Datums: back face (z = 0), axis, jaw 1 at 0°. Threefold features repeat every 120°.

- Carries the jaws and drive of a chuck.
- Spindle flange: 212 mm, behind; M10 × 80 screws from the front, 190.5 mm circle, 40°.
- Scroll: 90 mm bore, 162 mm outside, front face at z = 52.
- Rear cover: 163.9 mm; seats at z = 20; M6 screws, 77 mm circle, 0°.
- Jaws: 29.96 mm wide, top at z = 79; side grooves 5.3 mm deep for ribs at z = 60 to 71.
- Pinions: radial, 60°, z = 27; 25 mm journals at radius 84 to 103, 8 mm stubs at 38 to 46.
- Pinion pins: 5 mm, with an M6 thread 8 mm long at the rear end, parallel to the axis, radius 93, 12.5 mm beside each pinion's axis.
- M10 radial trim screws: 50°, z = 7.5.
- Oiler: 16 × 20 mm, front.
- Bar: 55 mm.
- Loads: 2 kN cutting; 10 kN per jaw.
- Coolant, chips. 600 a year.

A heavy ring with a deep well suits sand casting, and GJL-300 gives the jaws a sound sliding surface. The casting is stress relieved before machining so that the guides stay true.

The body is 210 mm across, just inside the flange, and its front lies at z = 76, so the jaws stand 3 mm proud. From behind, a 164 mm well takes scroll and cover round a central hub. That leaves a 23 mm rim, enough for the pinions' journals. The bore is 63 mm.

The jaw guides are 30 mm wide, with 20 mm between the ribs. They run out through the rim so that a T-slot cutter can enter, and 0.3 mm undercuts at the rib roots clear the jaws' corners. Guide edges are broken by only 0.25 mm, so chips can't wedge beside the jaws.

The bolts' counterbores are 11 mm deep, which sinks the M10 heads 1 mm. From the oiler, a 5 mm hole leads down to the scroll.

CAD program (CadQuery, mm):

```python
"""Chuck body."""

from math import cos, hypot, radians, sin
import cadquery as cq

SCREWS = {4: (0.7, 4.5, 7, 3), 5: (0.8, 5.5, 8.5, 4), 6: (1, 6.6, 10, 5), 8: (1.25, 9, 13, 6), 10: (1.5, 11, 16, 8)}
EDGE = 0.5
OILWAY = 5
RELIEF_DEEP = 0.3
BOLT_R, BOLT_AT = 95.25, 40
CHUCK_R, CHUCK_T, CHUCK_BORE_R, BOLT_SEAT = 105, 76, 31.5, 65
CHUCK_OILER, CHUCK_OILER_R = (16, 20), 71
GUIDE_W, GUIDE_NECK, GUIDE_RIB, GUIDE_FLOOR = 30, 20, (60, 71), 47.5
GUIDE_RELIEF = 2.6
GUIDE_EDGE = 0.25  # small, so that no chips wedge beside the jaws
BOLT_SINK, PINION_SINK, TRIM_SINK = 17.5, 27, 11
HUB_OUT_R, HUB_Z, WELL_R, WELL_Z = 45, 20, 82, 52
HUB_FIT = HUB_OUT_R - 0.03
COVER_BOLT_R = 38.5
TRIM_AT = 50
TRIM_Z = 7.5
PINION_AT = 60
PINION_Z = 27
PINION_R = 12.5
TOE = 65
STUB_R = 4
STUB_END = 38
PIN_AT = 93
PIN_R = 2.5
PIN_L = 33


def polar(r, angle):
    return r * cos(radians(angle)), r * sin(radians(angle))


def radial(angle, z):
    """A frame on the rim whose Z points outward from the spindle's axis."""
    return cq.Location(cq.Plane((*polar(CHUCK_R, angle), z), (0, 0, 1), (*polar(1, angle), 0)))


def from_below(x, y, z):
    """A frame whose Z points down, for holes that go up."""
    return cq.Location((x, y, z), (1, 0, 0), 180)


def rod(r, z0, z1, edge=EDGE):
    return [(r - edge, z0), (r, z0 + edge), (r, z1 - edge), (r - edge, z1)]


def bore(r, z0, z1):
    return [(r + EDGE, z0), (r, z0 + EDGE), (r, z1 - EDGE), (r + EDGE, z1)]


def turned(outside, inside):
    return cq.Workplane("XZ").polyline(outside + inside[::-1]).close().revolve(360, (0, 0, 0), (0, 1, 0))


def hole(d, depth):
    return cq.Workplane("XY").circle(d / 2).extrude(-depth)


def tapped(d, depth):
    """A blind thread, drilled three pitches deeper."""
    return hole(d, depth).union(hole(d - SCREWS[d][0], depth + 3 * SCREWS[d][0]))


def screw_seat(d, sunk, through):
    return hole(SCREWS[d][2] + 1, sunk).union(hole(SCREWS[d][1], through))


def countersink(d):
    return cq.Workplane(obj=cq.Solid.makeCone(d / 2, 0, d / 2, cq.Vector(0, 0, 0), cq.Vector(0, 0, -1)))


def cut_at(part, places, *tools):
    for place in places:
        for tool in tools:
            part = part.cut(cq.Workplane(obj=tool.val().moved(place)))
    return part


THIRDS = (0, 120, 240)
BOLT_PLACES = [cq.Location((*polar(BOLT_R, BOLT_AT + a), CHUCK_T)) for a in THIRDS]
PINION_LINES = [radial(PINION_AT + a, PINION_Z) for a in THIRDS]
TRIM_LINES = [radial(TRIM_AT + a, TRIM_Z) for a in THIRDS]
PIN_PLACES = [from_below(*polar(hypot(PIN_AT, PINION_R), 0), 0) for a in ()]
for a in THIRDS:
    along, across = polar(PIN_AT, PINION_AT + a), polar(PINION_R, PINION_AT + a + 90)
    PIN_PLACES.append(from_below(along[0] + across[0], along[1] + across[1], 0))
COVER_PLACES = [from_below(*polar(COVER_BOLT_R, a), HUB_Z) for a in THIRDS]

body = turned(
    [(HUB_OUT_R - EDGE, HUB_Z), (HUB_FIT, HUB_Z + EDGE), (HUB_FIT, WELL_Z), (WELL_R, WELL_Z), (WELL_R, EDGE), (WELL_R + EDGE, 0),
     *rod(CHUCK_R, 0, CHUCK_T)],
    bore(CHUCK_BORE_R, HUB_Z, CHUCK_T),
)

# jaw guides
half, neck, root = GUIDE_W / 2, GUIDE_NECK / 2, GUIDE_W / 2 + RELIEF_DEEP
side = [
    (half, GUIDE_FLOOR),
    (half, GUIDE_RIB[0] - GUIDE_RELIEF),  # the ribs, with an undercut at each root
    (root, GUIDE_RIB[0] - GUIDE_RELIEF),
    (root, GUIDE_RIB[0]),
    (neck, GUIDE_RIB[0]),
    (neck, GUIDE_RIB[1]),
    (root, GUIDE_RIB[1]),
    (root, GUIDE_RIB[1] + GUIDE_RELIEF),
    (half, GUIDE_RIB[1] + GUIDE_RELIEF),
    (half, CHUCK_T + 1),
]
guide = cq.Workplane("YZ").polyline(side + [(-y, z) for y, z in side[::-1]]).close().extrude(CHUCK_R + 1)
for a in THIRDS:
    body = body.cut(guide.rotate((0, 0, 0), (0, 0, 1), a))


def height(e):
    return round(e.positionAt(0.5).z, 2)


def at_rim(e):
    middle = e.positionAt(0.5)
    return hypot(middle.x, middle.y) > CHUCK_R - GUIDE_EDGE / 2


def off_axis(e):
    """How far a level straight edge passes from the spindle's axis."""
    return abs(e.positionAt(0.5).cross(e.tangentAt(0.5)).z)


# The guides' edges are broken in the face and at the rim.
lips = body.edges("%LINE").filter(
    lambda e: height(e) in (GUIDE_RIB[1], CHUCK_T) and off_axis(e) < half + RELIEF_DEEP / 2
)
ends = body.edges().filter(lambda e: at_rim(e) and height(e) in (GUIDE_FLOOR, *GUIDE_RIB))
body = body.newObject(lips.vals() + ends.vals()).chamfer(GUIDE_EDGE)
body = body.edges("|Z").filter(lambda e: at_rim(e) and height(e) > GUIDE_FLOOR).chamfer(GUIDE_EDGE)

body = cut_at(body, BOLT_PLACES, screw_seat(10, CHUCK_T - BOLT_SEAT, CHUCK_T), countersink(BOLT_SINK))
body = cut_at(
    body,
    [cq.Location((-CHUCK_OILER_R, 0, CHUCK_T))],
    hole(CHUCK_OILER[0], CHUCK_OILER[1] + EDGE),
    hole(OILWAY, CHUCK_T - WELL_Z),
)
body = cut_at(
    body,
    PINION_LINES,
    hole(2 * PINION_R, CHUCK_R - TOE),
    hole(2 * STUB_R, CHUCK_R - STUB_END + 1),
    countersink(PINION_SINK),
)
body = cut_at(body, TRIM_LINES, hole(10, CHUCK_R - TOE), countersink(TRIM_SINK))
body = cut_at(body, PIN_PLACES, hole(6, 11), hole(2 * PIN_R, PIN_L + 5))
body = cut_at(body, COVER_PLACES, tapped(6, 12))

result = body
```
